An instrument cradle is held out in front of a robot's force sensor by a slim bar. Please design the bar.

- It stands in a disc with a pocket 9 mm square and 8 mm deep, corner radius 1.6. An M6 screw comes through the pocket's floor and reaches 8 mm into the bar.
- The cradle screws on to the other end, on the same axis, with an M6 thread up to 10 mm long. That end must be 60 to 70 mm from the disc's face.
- The instrument's handle needs the space round the bar free beyond 15 mm diameter.
- Loads: 130 N sideways at the cradle's end, and 12 N m of twist, which must not turn the bar in the disc.
- Dry laboratory, wiped with alcohol. 1,500 a year.

The twist decides how the bar is held. Friction under one M6 screw gives roughly 5 N m, less than half of the 12 asked for, so the foot is milled to a square of 8.95 mm that fills the pocket with 0.05 mm of play. Left empty, that play misses the brief: beyond the 5 N m the bar turns by half a degree either way before the square stops it. The foot's four sides are therefore wiped with alcohol and set in the pocket with epoxy, which fills the 0.025 mm on each side; the end face stays dry, and the screw is tightened before the epoxy sets. The 7 N m that friction leaves over, on 264 mm² of film 4.5 mm from the axis, make about 6 MPa of shear; a structural epoxy on clean aluminium bears 15 or more. Bar and disc then come apart only with heat.

The square is 8.3 mm long in a pocket of 8. The bar therefore stands on its end face, and its round shoulder stays 0.3 mm clear of the disc.

The rest is 12 mm round 6061-T6, faced and tapped M6, 10 deep, at both ends, with a chamfer round the cradle's end. With 73 mm overall, the cradle sits 65 mm from the disc. Counted without the epoxy, the foot is held only at its end face, 73 mm from the load, and a sideways 130 N bends the bar by about 0.34 mm, half of it in the foot. The weakest section is the square with the thread inside it: 9.5 N m gives about 125 MPa at its corners, well within this alloy. Anodising protects it from wiping.

The model, in build123d:

```python
"""Holder bar. It stands on z = 0, the pocket's floor; the disc's face lies at z = 8."""

from build123d import *

LEAD_IN = 0.5
SEAM_GAP = 0.3  # between the bar's round shoulder and the disc
PITCH = {2: 0.4, 2.5: 0.45, 3: 0.5, 4: 0.7, 5: 0.8, 6: 1}
BAR_D, BAR_L = 12, 73
BAR_SQUARE, BAR_CORNER, BAR_SEAT, BAR_PLAY = 9, 1.6, 8, 0.05  # the square foot carries the twist; epoxy on its four sides fills the play
DOWN = (Align.CENTER, Align.CENTER, Align.MAX)
OVER = Rot(180, 0, 0)


def half_section(*corners):
    """A sketch to revolve about z. A corner is (diameter, z), (diameter, z, chamfer) or (diameter, z, 0, radius)."""
    with BuildSketch(Plane.XZ) as sketch:
        with BuildLine():
            Polyline([(c[0] / 2, c[1]) for c in corners], close=True)
        make_face()
        for d, z, *edge in corners:
            if edge:
                corner = sketch.vertices().sort_by_distance((d / 2, z, 0))[0]
                if edge[0]:
                    chamfer(corner, edge[0])
                else:
                    fillet(corner, edge[1])
    return sketch.sketch


def hole(d, depth):
    Cylinder(d / 2, depth, align=DOWN, mode=Mode.SUBTRACT)


def tapped(m, depth):
    """A blind thread, drilled two pitches deeper."""
    hole(m, depth)
    hole(m - PITCH[m], depth + 2 * PITCH[m])


with BuildPart() as bar:
    revolve(half_section((0, 0), (BAR_D, 0), (BAR_D, BAR_L, LEAD_IN), (0, BAR_L)), Axis.Z)
    with BuildSketch():
        Circle(BAR_D)
        RectangleRounded(BAR_SQUARE - BAR_PLAY, BAR_SQUARE - BAR_PLAY, BAR_CORNER, mode=Mode.SUBTRACT)
    extrude(amount=BAR_SEAT + SEAM_GAP, mode=Mode.SUBTRACT)
    with Locations(OVER, Pos(0, 0, BAR_L)):  # the outer thread takes the instrument's cradle
        tapped(6, 10)

result = bar.part
```
